A spraying drone stands on two leg frames that splay outward. This part ties the left one to the right one, once at the front and once at the rear.

- At each end it sits between two cheeks 20 mm apart, on an M5 bolt that crosses it. The bolts are 182.35 mm either side of the middle, which is the datum. Beyond each bolt the tube has 9 mm of room before it meets the clamp round the leg. A separate reinforcing sleeve may go over each end.
- At the front, a bracket with a radar and a flow meter, about 0.3 kg in all, is held against it by two M4 screws. They pass right through, 24 mm either side of the middle and parallel to the M5 bolts.
- It is pulled with about 250 N in a hard landing, and pushed with up to 1 kN when the machine comes down sideways on one skid.
- Exposed to spray, mud and washing.
- Needed: 1,000 a year, one part for both places.

The push of 1 kN decides, since a long thin strut buckles before it crushes. A 16 × 1.5 mm tube in 6061-T6 has a second moment of 1,815 mm⁴. Between bolts 365 mm apart it buckles at about 9 kN, so there is ample reserve for a dent.

At 16 mm it also leaves 2 mm on each side between the cheeks, which is room for a sleeve. That matters at the bolt: 1 kN on two 1.5 mm walls and a 5 mm bolt is 67 MPa, close to the tube's end.

The tube is sawn to 380 mm, so it runs 7.65 mm past each bolt. Four cross holes are drilled in one jig: 5.5 mm for the M5 bolts and 4.5 mm for the M4 screws. The rear brace has the two middle holes as well, which saves a second part number. Powder coating keeps the spray off the outside, but hardly reaches into the bore, which is open at its ends and, at the rear, at the two unused holes. So the drilled tube is first dipped in a conversion coating, which covers the bore too. It weighs about 70 g.

The model, in build123d:

```python
"""Brace."""

from math import cos, radians, sin
from build123d import *

CLEAR = {3: 3.4, 4: 4.5, 5: 5.5, 6: 6.6, 8: 9.0}
FRAME_H = 76
HALF_H = FRAME_H / 2
PLATE_T = 8
LEG_TOP = (174, 234, -HALF_H - PLATE_T)  # the top of the leg's axis, from the middle of the drone's body
LEG_SPLAY = 9
LEG_RAKE = 15
BRACE_D, BRACE_WALL, BRACE_DOWN = 16, 1.5, 245  # the last along the leg
BAND_BOLT = 29
RADAR_SCREW_X = 24


def hole(at, along, d, depth, **more):
    return dict(at=tuple(at), along=tuple(along), d=d, depth=depth, **more)


def rod(at, along, d, length):
    return Solid.make_cylinder(d / 2, length, Plane(at, z_dir=along))


def drill(holes):
    cuts = []
    for h in holes:
        way = Vector(h["along"]).normalized()
        start = Vector(h["at"]) - way * h.get("above", 1)
        cuts.append(rod(start, way, h.get("ream", h["d"]), h["depth"] + h.get("above", 1)))
        if "tap" in h:
            cuts.append(rod(start, way, h["tap"], h["tap_depth"] + h.get("above", 1)))
    if cuts:
        add(cuts, mode=Mode.SUBTRACT)


def polar(r, angle):
    return r * cos(radians(angle)), r * sin(radians(angle))


def on(place, x=0, y=0, z=0):
    return (place * Pos(x, y, z)).position


def way_of(place, v):
    return on(place, *v) - place.position


X = Vector(1, 0, 0)
Y = Vector(0, 1, 0)
LEG_WAY = Vector(0, *polar(1, LEG_RAKE - 90))
LEG_PLANE = Pos(LEG_TOP[0], 0, LEG_TOP[2]) * Rot(0, -LEG_SPLAY, 0)  # the right leg in the frame


def down_leg(sx, sy, length):
    """A place so far down the leg at that corner; z runs down the leg and x outward."""
    way = way_of(LEG_PLANE, LEG_WAY)
    at = Vector(LEG_TOP) + way * length
    way = Vector(sx * way.X, sy * way.Y, way.Z)
    return Location(Plane((sx * at.X, sy * at.Y, at.Z), x_dir=X * sx - way * (sx * way.X), z_dir=way))


BRACE_END = on(down_leg(1, 1, BRACE_DOWN), -BAND_BOLT)
BRACE_L = 2 * round(BRACE_END.X + 8)
BRACE_HOLES = [hole((s * x, -BRACE_D / 2, 0), Y, d, BRACE_D + 1) for s in (-1, 1) for x, d in ((BRACE_END.X, CLEAR[5]), (RADAR_SCREW_X, CLEAR[4]))]

with BuildPart() as p:
    with BuildSketch(Plane.YZ):
        Circle(BRACE_D / 2)
        Circle(BRACE_D / 2 - BRACE_WALL, mode=Mode.SUBTRACT)
    extrude(amount=BRACE_L / 2, both=True)
    drill(BRACE_HOLES)

result = p.part
```
